Between the 16 mm steel rod of a sprayer's drop leg and the coil spring below it sits this connector. The spring is close wound and right-handed, of 4.5 mm wire with an 18 mm bore and 27 mm outside; it must be held against pull, bending and twist both ways, yet go on without special tools. Take the plane of the wire's end as datum. A 3 mm spring pin crosses connector and rod there, and the wire butts against it. The rod's tip reaches 11 mm into the spring from the datum. Up to 22 N m of bending passes through. When the leg is raised, the connector's upper end must stop against a sleeve of 16.5 mm bore. It is used outdoors, and we need 3,000 a year.

The spring can hold itself if it screws on, so the outside carries a right-hand groove of 4.5 mm lead. Its root is 18.2 mm, 0.2 over the spring's bore, so the coils grip. The body is 20.5 mm across and reaches 14 mm past the wire's end, about three coils. A plain 18 mm neck lets the groove run out, and a 1.5 mm chamfer at the tip keeps the edge off the wire.

Inside is a 16.1 mm socket for the rod, which leaves 1.05 mm of steel under the groove. That is too thin to weld on, so the weld goes through a 10 mm hole in the 3 mm floor, at the rod's tip.

The rim lies 5 mm behind the pin's centre, with 3.5 mm of steel beyond the hole, and at 18 mm across it can't enter the sleeve. I turn the part from S235 bar, drill the pin hole with the rod in place, and plate both together.

The part in CadQuery (millimetres):

```python
"""Top spigot, drawn upside down: z = 0 is the plane of the wire's end, and +Z points down into the spring."""

from math import asin, ceil, degrees, radians, tan
import cadquery as cq

WIRE = 4.5
COIL_R = 11.25
SPIGOT_D, SPIGOT_L, SPIGOT_CHAMFER = 20.5, 14, 1.5  # from the wire's end to the tip it holds three coils
NECK_D, NECK_L = 2 * COIL_R - WIRE, 3.5  # the groove runs out into this neck, short of the wire's end
GROOVE_ROOT = NECK_D + 0.2  # the end coils are sprung open over it
GROOVE_FLOOR, GROOVE_ANGLE = 2.6, 60  # cradles the wire
PIN_D = 3
PIN_TURN = degrees(asin(PIN_D / NECK_D))
ROD_D = 16
SOCKET_D, SOCKET_CHAMFER = ROD_D + 0.1, 0.3  # the thimble's bore
SOCKET_FLOOR, PLUG_D = 3, 10  # its floor has a hole for a plug weld
SOCKET_RIM = 5  # from the stop pin's centre to the thimble's rim
ROD_IN = SPIGOT_L - SOCKET_FLOOR


def spigot(back):
    """Spring spigot along +Z with a right-hand groove. The wire ends at +X on z = 0, and the neck reaches so far back behind it."""
    r, neck, root = SPIGOT_D / 2, NECK_D / 2, GROOVE_ROOT / 2
    depth = r - root + 0.2
    mouth = GROOVE_FLOOR / 2 + depth * tan(radians(GROOVE_ANGLE / 2))
    turn = (
        cq.Workplane("XZ")
        .polyline([(root, -GROOVE_FLOOR / 2), (root + depth, -mouth), (root + depth, mouth), (root, GROOVE_FLOOR / 2)])
        .close()
        .sweep(cq.Workplane(obj=cq.Wire.makeHelix(WIRE, WIRE, r)), isFrenet=True)
    )
    body = (
        cq.Workplane("XZ")
        .polyline([(0, -back), (neck, -back), (neck, NECK_L), (r, NECK_L), (r, SPIGOT_L - SPIGOT_CHAMFER), (r - SPIGOT_CHAMFER, SPIGOT_L), (0, SPIGOT_L)])
        .close()
        .revolve(360, (0, 0, 0), (0, 1, 0))
    )
    for k in range(ceil(SPIGOT_L / WIRE)):
        body = body.cut(turn.translate((0, 0, k * WIRE)))
    pin = (
        cq.Workplane("YZ")
        .circle(PIN_D / 2)
        .extrude(SPIGOT_D / 2, both=True)
        .rotate((0, 0, 0), (0, 0, 1), -PIN_TURN)
    )
    return body.cut(pin)


thimble = (
    spigot(SOCKET_RIM)
    .faces("<Z")
    .workplane(origin=(0, 0, 0))
    .cboreHole(PLUG_D, SOCKET_D, ROD_IN + SOCKET_RIM)
    .faces("<Z")
    .edges(cq.selectors.RadiusNthSelector(0))
    .chamfer(SOCKET_CHAMFER)
)

result = thimble
```
